Design the plate that closes a racing quadcopter's frame from below and holds its battery. Positions are from its centre, x aft, in mm. M3 screws with 5.7 heads pass up through it at (±27.5, ±10) and (±15, ±4). The inner ones are 10 long and should just fill nuts that end 8.5 above the plate's upper face. Above it, at (±10, ±10), are screws that a 2 mm key must reach. A battery strap, 20 x 1.5, hangs the pack under the plate. Two rubber pads, 2.5 thick, are glued to the underside where |x| is 13 to 32; they keep the pack off the screw heads and off the strap between them. On the upper side the strap has room only where |x| is under 10.8 and |y| over 3.6. The pack pulls with 25 N in a climb, and a hard-pulled strap with 60 N a leg. The craft flies outdoors and crashes often; 1,500 plates are needed a year.

The strap decides the material. It comes up outside the plate, crosses a side bridge and goes down through a slot, so the bridges bend. At 60 N a leg I estimate 98 MPa at the slot ends. A phenolic plate would break at about 100, while 7075-T6 yields at 503, so I mill the plate from 2 mm 7075 sheet and anodise it.

The two slots are 22 x 2.2 mm, at 5.2 mm either side of the middle, which gives the strap 2 mm in width and 0.7 in thickness. The inner screw heads sit in counterbores 0.5 mm deep: 1.5 mm of plate and 8.5 mm to the nut's end make exactly 10. Four 5 mm holes let the key through. Two windows of 12 x 3 mm lighten the side bridges. The outline, 65 mm long and about 34 mm wide, leaves metal round every screw.

The strap bends round the edges of the slots and the outer edges beside them. Left square, these can cut it at 60 N a leg, crash after crash, and drop the pack. So both slots and the whole outline are rounded by 0.5 mm on both faces, ahead of anodising. This takes under 5% of the bridges' bending strength at the slot ends, which the 98 MPa allow for, and the underside stays flat out to 32 mm from the centre, where the pads end.

CAD program (CadQuery, mm):

```python
"""Bottom plate. It lies with its underside up."""

import cadquery as cq

POST_X, POST_Y = 27.5, 10  # standoffs, on the arms' centre lines
ROOT_X, ROOT_Y = 15, 4  # inner arm screws
STACK = 10  # 20 x 20 board pattern
BOTTOM_T = 2
M3_CLEAR = 3.2
BOTTOM_EDGE = [(32.5, 0, 0), (32.5, 14.5, 4.5), (18, 15.5, 10), (10, 17.2, 12), (0, 15.3, 25)]
DRIVER_HOLE = 5  # a key reaches the stack screws through the bottom plate
BOTTOM_WINDOW = (12, 3)
STRAP_SLOT, STRAP_Y = (22, 2.2), 5.2  # for a battery strap of 20 x 1.5
STRAP_ROUND = 0.5  # keeps the edges from cutting the strap; milled before anodising
ROOT_SEAT_D = 6
ROOT_SEAT = 0.5
QUARTERS = [(-1, -1), (-1, 1), (1, 1), (1, -1)]  # front right, front left, rear left, rear right, as the plate lies here


def four(x, y):
    return [(sx * x, sy * y) for sx, sy in QUARTERS]


def both_sides(half):
    """Corners from one end of the x axis to the other, and back on the other side."""
    return half + [(x, -y, r) for x, y, r in reversed(half) if y]


def all_round(quarter):
    return both_sides(quarter + [(-x, y, r) for x, y, r in reversed(quarter) if x])


def outline(corners):
    """A polygon of corners (x, y, radius)."""
    sketch = cq.Sketch().polygon([(x, y) for x, y, _ in corners + corners[:1]])
    for x, y, r in corners:
        if r:
            sketch.reset().vertices(cq.selectors.NearestToPointSelector((x, y, 0))).fillet(r)
    return sketch.reset()


strap_slots = (
    cq.Workplane("XY")
    .pushPoints([(0, STRAP_Y), (0, -STRAP_Y)])
    .slot2D(*STRAP_SLOT)
    .extrude(BOTTOM_T)
)

plate = (
    cq.Workplane("XY")
    .placeSketch(outline(all_round(BOTTOM_EDGE)))
    .extrude(BOTTOM_T)
    .cut(strap_slots)
    .faces("|Z")
    .edges()
    .fillet(STRAP_ROUND)  # the outline and both slots, on both faces
)

result = (
    plate.faces(">Z")
    .workplane(origin=(0, 0, BOTTOM_T))
    .pushPoints([(0, STACK), (0, -STACK)])
    .slot2D(*BOTTOM_WINDOW)
    .cutBlind(-BOTTOM_T)
    .pushPoints(four(POST_X, POST_Y))
    .hole(M3_CLEAR)
    .pushPoints(four(ROOT_X, ROOT_Y))
    .cboreHole(M3_CLEAR, ROOT_SEAT_D, ROOT_SEAT)
    .pushPoints(four(STACK, STACK))
    .hole(DRIVER_HOLE)
)
```
